We need 4,000 a year of a small upright that separates two neighbouring drawers, two in each chest. It stands between level panels 165 mm apart. Both are bored for 8 × 32 dowels, 12 mm of each in the panel, at 37.5, 165.5 and 293.5 mm behind the case front.

Each face carries a steel drawer track at mid-height. The tracks are 2 mm thick where they are screwed and have holes at 41, 57, 105, 121, 265 and 281 mm behind the case front. Three 3.5 × 15 screws are enough for each. One drawer holds 6 kg, the other 3 kg, and the panel above can press down with 500 N.

A 6 mm solid strip hides the front edge, flush with the case. The back panel begins 325 mm behind the case front. Drawer openings are tight, so the upright can't be thicker than 20 mm.

Two tracks, back to back, are the difficulty. Each screw reaches 13 mm into the board, so a facing pair would need 26 mm, and there is only room for 20. I therefore use alternate holes of the tracks: 41, 105 and 265 mm on the left face, 57, 121 and 281 mm on the right. Screws from the two faces then pass 16 mm apart, and an 18 mm board is enough.

The load from above is slight: 500 N on 319 × 18 mm is 0.09 MPa.

The board is oak-veneered plywood, 165 × 319 mm, which keeps its size in changing air and holds screws in its face. It is sawn from sheet, bored on the router from both faces, bored in the ends and lacquered. The end holes are 21 mm deep for the 20 mm of dowel that stands out of each panel.

The model, in CadQuery:

```python
"""Short upright, lying on its right face: x runs up from mid-thickness of the panel below, y back from the case front.

UPPER is its left face, LOWER its right one.
"""

import cadquery as cq

DEPTH, HEIGHT = 350, 820
RISE = 70  # floor to case
BOARD = 18  # case and doors are oak-veneered plywood, the drawers' fronts solid oak
SPAN_Z = HEIGHT - RISE - BOARD
ROW = SPAN_Z / 4
LIP = 6  # solid lipping on the front edges
GAP = 2  # round each front
SPARE = 1
BACK_T = 25  # MDF; its weight balances the open drawers
INSIDE = DEPTH - BACK_T
MIDDLE = (LIP + INSIDE) / 2
PITCH = 32  # System 32 boring
DOWEL_D, DOWEL_L, DOWEL_IN = 8, 32, 12  # the last is its length in a board's face
DOWEL_Y = [MIDDLE + k * PITCH for k in (-4, 0, 4)]
PILOT_D = 2.5
SCREW_IN = 13  # a screw's length in a board's face
SLIDE_Y = BOARD + GAP
SLIDE_HOLES = [SLIDE_Y + 37 + k * PITCH for k in (0, 2, 7)]  # System 32
OFFSET_HOLES = [y - PITCH / 2 for y in SLIDE_HOLES]  # in the left face; these screws miss those from the right
UPPER = BOARD / 2
LOWER = -BOARD / 2

start, end = BOARD / 2, ROW - BOARD / 2
dowel_depth = DOWEL_L - DOWEL_IN + SPARE
pilot_depth = SCREW_IN + SPARE

upright = (
    cq.Workplane("XY", origin=((start + end) / 2, LIP, 0))
    .box(end - start, INSIDE - LIP, BOARD, centered=(True, False, True))
)

# dowel holes in both ends
for x, depth in ((start, dowel_depth), (end, -dowel_depth)):
    upright = (
        upright.copyWorkplane(cq.Workplane("YZ", origin=(x, 0, 0)))
        .pushPoints([(y, 0) for y in DOWEL_Y])
        .circle(DOWEL_D / 2)
        .cutBlind(depth)
    )

# track pilots in both faces
for face, holes, depth in ((LOWER, SLIDE_HOLES, pilot_depth), (UPPER, OFFSET_HOLES, -pilot_depth)):
    upright = (
        upright.copyWorkplane(cq.Workplane("XY", origin=(0, 0, face)))
        .pushPoints([(ROW / 2, y) for y in holes])
        .circle(PILOT_D / 2)
        .cutBlind(depth)
    )

result = upright
```
